Between the two load ports on the front of a clean-room machine a gap stays open, and this part fills it so that the front looks closed and little air passes. The gap is 35 mm wide and 1310 mm high, between port plates 31.75 mm thick; behind it stands a flat steel bar 101.6 mm wide, to which the part is fixed, and its front must be flush with the plates. The ports are shifted a little sideways when they are set, so at least 1 mm but no more than 2 mm should stay free at each side. It carries nothing but an occasional knock from a trolley, and 30 are made a year.

The depth of 31.75 mm is given, and a square tube of that size also suits the width: (35 − 31.75) / 2 = 1.6 mm stays free at each side. That is room to set the ports, and still a narrow joint.

The tube has a 2 mm wall and weighs about 2.3 kg at 1310 mm length; a solid bar would weigh over 10 kg for no gain. A folded strip could be lighter still, but its open back would dent at a knock, while the closed tube is stiff all round. Its 5 mm corners leave no sharp edge where people dock pods.

It is sawn to length and needs no holes, because it is welded to the steel bar behind. Mild steel S235 suits that weld, and is painted afterwards.

CAD program (build123d, mm):

```python
"""Port divider."""

from build123d import *

PORT_T = 31.75
ADD, CUT = Mode.ADD, Mode.SUBTRACT
Z = Vector(0, 0, 1)


def rect(w, h, r=0, at=((0, 0),)):
    with BuildSketch() as sketch:
        with Locations(*at):
            RectangleRounded(w, h, r) if r else Rectangle(w, h)
    return sketch.sketch


def along_z(sketch, z0, z1, mode=ADD):
    """Extrudes a sketch in (x, y)."""
    extrude(Plane.XY.offset(z0) * sketch, z1 - z0, dir=Z, mode=mode)


PORT_Z = (-820, 490)
DIVIDER_WALL, DIVIDER_R = 2, 5

with BuildPart() as tube:
    along_z(rect(PORT_T, PORT_T, DIVIDER_R), *PORT_Z)
    along_z(rect(PORT_T - 2 * DIVIDER_WALL, PORT_T - 2 * DIVIDER_WALL, DIVIDER_R - DIVIDER_WALL), *PORT_Z, CUT)

result = tube.part
```
